The electrical cabinet needs an upright edge on each outer side of its door opening, for the door's seal to press on. The cabinet is welded from 2.5 mm steel sheet and then painted.

Datum is the outer face of the side wall and the cabinet's front plane. The wall is 2.5 mm thick. Top and bottom frames leave a gap 954 mm high for your part, and it joins the wall's inner face. The shut door holds a foam strip 14 mm wide and 6 mm thick. The middle of the strip lies 26.25 mm in from the datum, and its face is 12.5 mm in front of the front plane. Squeeze it by about a third. Oil mist must stay out. Two per cabinet make 80 a year.

A third of 6 mm is 2 mm, so the sealing edge must stand 12.5 + 2 = 14.5 mm in front of the cabinet. An edge of sheet does this well: it presses a narrow line into the foam and needs little force.

The part is therefore a plain angle. One leg lies just behind the front plane and starts at the wall's inner face, 2.5 mm from the datum, where it is welded. The other turns forward as the rim, from 25 to 27.5 mm, so its middle meets the middle of the foam. The ends are welded to the top and bottom frames as well, and all seams run without a break: these joints lie outside the foam, and oil mist would get in through any gap.

I use the cabinet's own 2.5 mm DC01, which welds and paints with the rest. It is laser cut 954 mm long and folded once, with a 3 mm inside radius. One shape serves both sides, turned end for end.

The part in FreeCAD (millimetres):

```python
"""Door jamb. Lip and rim along each side of the opening"""

import math
import FreeCAD as App
import Part
from FreeCAD import Vector

SHEET, SHEET_RADIUS = 2.5, 3
CABINET_Z = (1232, 2230)
CABINET_LIP = 25
DOOR_HEIGHT = CABINET_Z[1] - CABINET_Z[0]
DOOR_RIM = 14.5

OPENING_HEIGHT = DOOR_HEIGHT - 2 * (CABINET_LIP - SHEET_RADIUS)

# The section of the bent sheet, with both arcs about the centre of the bend
bottom = -OPENING_HEIGHT / 2
bend = Vector(CABINET_LIP - SHEET_RADIUS, SHEET_RADIUS, bottom)
middle = Vector(math.sqrt(0.5), -math.sqrt(0.5), 0)
outer_radius = SHEET_RADIUS + SHEET

rim_inner = Vector(CABINET_LIP, DOOR_RIM, bottom)
rim_outer = Vector(CABINET_LIP + SHEET, DOOR_RIM, bottom)
lip_inner = Vector(SHEET, 0, bottom)
lip_outer = Vector(SHEET, -SHEET, bottom)

inner_start = bend + Vector(SHEET_RADIUS, 0, 0)
inner_end = bend + Vector(0, -SHEET_RADIUS, 0)
outer_start = bend + Vector(0, -outer_radius, 0)
outer_end = bend + Vector(outer_radius, 0, 0)

section = Part.Wire([
    Part.LineSegment(rim_inner, inner_start).toShape(),
    Part.Arc(inner_start, bend + middle * SHEET_RADIUS, inner_end).toShape(),
    Part.LineSegment(inner_end, lip_inner).toShape(),
    Part.LineSegment(lip_inner, lip_outer).toShape(),
    Part.LineSegment(lip_outer, outer_start).toShape(),
    Part.Arc(outer_start, bend + middle * outer_radius, outer_end).toShape(),
    Part.LineSegment(outer_end, rim_outer).toShape(),
    Part.LineSegment(rim_outer, rim_inner).toShape(),
])

jamb = Part.Face(section).extrude(Vector(0, 0, OPENING_HEIGHT))

result = jamb
Part.show(result)
```
